- Corner post of a glazed robot cell; it carries one door and part of the top frame.
- Datum: the outer front left corner; heights are from the floor.
- It stands on the base frame at 160 and meets the top rail at 2,030. Both are welded.
- A front sill is welded on from 612 to 682 high, starting 88 from the corner. The door's edge begins at 91.
- Two hinges, each with two M5 screws 62.5 from the corner, at 817 and 849, and at 1,864 and 1,896. The door weighs about 22 kg, its middle some 455 from the hinge line.
- Below the sill a loaded pallet is drawn out forward; its side passes 30 from the corner.
- Side wall sheets start 110 behind the front.
- Holes for two sensors are needed in the front face, 54 from the corner: one of 8 at 1,770 and one of 5 at 1,745.
- 25 are needed each year.

The pallet decides the shape. Above the sill the front face can be 88 wide, to meet sill and door, but below it only 26, which clears the pallet by 4 mm. A closed tube 88 wide would stand 58 mm in its way.

An open angle of 5 mm S235 allows both widths. The laser cuts the step into the blank, and one bend then makes the 110 mm side leg that the wall sheets meet. The step's inner corner has a radius of 5.

The door pulls on its upper hinge with about 22 x 9.81 x 0.455 / 1.047 = 94 N, shared by two M5 screws. Threads cut straight into the 5 mm sheet carry that, so no nuts are needed behind it. There are two more small holes, at 1,745 and 1,770.

The part in CadQuery (millimetres):

```python
"""Front left post, lying on its front face. The origin is the outer front left corner at the top end, 2,030 above the floor; x runs to the right, y down and z into the cell."""

import cadquery as cq

TOP = 2110
UNDER = 60
BEAM = 100
SKIN = 5
DECK = UNDER + BEAM
RAIL_H = 80
EAVES = TOP - RAIL_H
POST_FACE, POST_SIDE = 88, 110
POST_NOTCH = 26
SILL_Z = 612
DOOR_X = 91
HINGES_Z = (833, 1880)
HINGE_X, HINGE_HOLE = (POST_FACE + DOOR_X) / 2, (27, 16)
HINGE_ROWS = [z + dz for z in HINGES_Z for dz in (-HINGE_HOLE[1], HINGE_HOLE[1])]


def y_of(z):
    """Where a height of the cell lies along the post."""
    return EAVES - z


r = 2 * SKIN
foot, sill = y_of(DECK), y_of(SILL_Z)

# The bent section, along the whole post
post = (
    cq.Workplane("XZ")
    .moveTo(POST_FACE, 0)
    .lineTo(r, 0)
    .tangentArcPoint((0, r), relative=False)
    .lineTo(0, POST_SIDE)
    .lineTo(SKIN, POST_SIDE)
    .lineTo(SKIN, r)
    .tangentArcPoint((r, SKIN), relative=False)
    .lineTo(POST_FACE, SKIN)
    .close()
    .extrude(-foot)
)

# The face is narrower below the sill
notch = (
    cq.Workplane("XY")
    .box(POST_FACE - POST_NOTCH, foot - sill, SKIN, centered=False)
    .edges("|Z")
    .edges("<(1, 1, 0)")
    .fillet(SKIN)
    .translate((POST_NOTCH, sill, 0))
)
post = post.cut(notch)

# Holes for the hinges and for two sensors
result = (
    post.copyWorkplane(cq.Workplane("XY", origin=(0, 0, SKIN)))
    .pushPoints([(HINGE_X - HINGE_HOLE[0], y_of(z)) for z in HINGE_ROWS])
    .hole(5)
    .pushPoints([(54, y_of(1770))])
    .hole(8)
    .pushPoints([(54, y_of(1745))])
    .hole(5)
)
```
